This member runs along the inside of an unmanned aircraft's starboard wall, ties five frames together and takes the launcher's push. Measure aft from the front frame's face and down from the deck's underside. The last frame ends at 2,150 mm. Two 25.4 mm launch bars cross at 810 and 1,695 mm, 27 mm down, and each pushes forward with 11.8 kN. At the same height, M4 screws hold the nose shell at −15 mm and the engine cowl at 2,165 mm. On a line 16 mm in from the wall, decks and tank straps need M4 threads at 45, 340, 635, 705, 987.5, 1,270, 1,399, 1,527, 1,916.5 and 2,093 mm; M5 screws pass down to landing-bag beams at 153, 477, 1,738 and 2,062 mm. Keep within 40 mm of the wall and 60 mm of the deck. Six are needed a year.

The part needs one face under the deck and one against the wall, which is an angle section. I saw it from 50 × 30 × 4 mm aluminium 6061-T6, with the 50 mm leg hanging down the wall, and drill and tap it in a jig.

The launch bar decides the wall: 11,800 / (25.4 × 4) = 116 MPa in bearing, under half of yield. The 25.5 mm hole leaves 202 mm² of section. Even if both bars' push met there, 23.6 kN would give 117 MPa.

The 30 mm leg holds the row of threads 16 mm from the wall. M4 goes straight into the 4 mm metal, so no nuts are needed where no hand reaches. The bag-beam holes are 5.5 mm clearance.

The angle runs 23 mm past the frames at each end. That carries the nose and cowl screws, with 6 mm of metal beyond each hole.

The model, in build123d:

```python
"""Starboard lower longeron.

x runs to port from the aircraft's middle, y aft and z up. The front frame's face is at y = -1150,
the deck's underside at z = 355 and the starboard wall's inner face at x = -262."""

from functools import cache
from build123d import *

X, Y, Z = Vector(1, 0, 0), Vector(0, 1, 0), Vector(0, 0, 1)
BOND = 0.1  # glue line
LOW = (Align.CENTER, Align.CENTER, Align.MIN)
CLEAR = {3: 3.4, 4: 4.5, 5: 5.5, 6: 6.6, 8: 9, 10: 11}
SPAR_Y = 198
BOX_W = 61
REAR_SPAR_W = 25
LUG_REACH = 32
AILERON_Y = 560
REAR_SPAR_Y = AILERON_Y - LUG_REACH - REAR_SPAR_W
POD_HALF = 265
POD_WALL = 3
POD_FRONT = -1150
POD_BACK = 1000
POD_INNER = POD_HALF - POD_WALL - BOND
LOWER_LONGERON = (30, 50)
LONGERON_WALL = 4
LONGERON_TIP = 23
DECK_Z = 355
DECK_SCREW_X = 246
SHELL_SCREW = 15
DOORS_Y = (-835, 750)
LAUNCH_Y = (-340, 545)
LAUNCH_Z = 328
LAUNCH_HOLE = 25.5
TANK = (456, 155, 426)
TANKS_Y = [(SPAR_Y - BOX_W / 2 + REAR_SPAR_Y - 18 + s * TANK[1]) / 2 for s in (-1, 1)]
STRAPS_Y = (TANKS_Y[0], TANKS_Y[1] - 27)
DECKS = {"front": (-1130, -490), "middle": (-470, 145), "rear": (565, 968)}
BAG_SCREW = 162
BEAM = 30
BEAMS_Y = [y + s * BAG_SCREW for y in DOORS_Y for s in (-1, 1)]


def spread(first, last, count):
    return [first + (last - first) * k / (count - 1) for k in range(count)]


def on(point, out=Z, across=None):
    """A place whose z points out of the face."""
    return Location(Plane(Vector(point), x_dir=across, z_dir=out))


def flat(points):
    return Face(Wire.make_polygon([Vector(p) for p in points]))


def pull(section, plane, start, end, mode=Mode.ADD):
    """Extrudes a section that lies in the plane from start to end along its normal."""
    return extrude([plane.offset(start) * face for face in section.faces()], amount=end - start, dir=plane.z_dir, mode=mode)


def drill(points, out, diameter, depth, pointed=False):
    with Locations(*(on(p, out) for p in points)):
        Cylinder(diameter / 2, depth, align=(Align.CENTER, Align.CENTER, Align.MAX), mode=Mode.SUBTRACT)
    if pointed:
        with Locations(*(on(Vector(p) - out * depth, -out) for p in points)):
            Cone(diameter / 2, 0, 0.3 * diameter, align=LOW, mode=Mode.SUBTRACT)


def angle_section(wide, high, wall):
    return flat([(0, 0), (wide, 0), (wide, wall), (wall, wall), (wall, high), (0, high)])


def deck_screws(name):
    return [y for y in spread(DECKS[name][0] + 25, DECKS[name][1] - 25, 3) if all(abs(y - beam) > BEAM for beam in BEAMS_Y)]


SHELL_SCREWS_Y = (POD_FRONT - SHELL_SCREW, POD_BACK + SHELL_SCREW)


@cache
def make_port_lower_longeron():
    with BuildPart() as part:
        pull(angle_section(*LOWER_LONGERON, LONGERON_WALL), Plane((POD_INNER, 0, DECK_Z), -X, -Y), -POD_BACK - LONGERON_TIP, LONGERON_TIP - POD_FRONT)
        drill([(POD_INNER, y, LAUNCH_Z) for y in SHELL_SCREWS_Y], X, 4, LONGERON_WALL)
        drill([(POD_INNER, y, LAUNCH_Z) for y in LAUNCH_Y], X, LAUNCH_HOLE, LONGERON_WALL)
        drill([(DECK_SCREW_X, y, DECK_Z) for y in [*STRAPS_Y, *(y for name in DECKS for y in deck_screws(name))]], Z, 4, LONGERON_WALL)
        drill([(DECK_SCREW_X, y, DECK_Z) for y in BEAMS_Y], Z, CLEAR[5], LONGERON_WALL)
    return part.part


piece = make_port_lower_longeron()

with BuildPart() as part:
    mirror(piece, Plane.YZ)

result = part.part
```
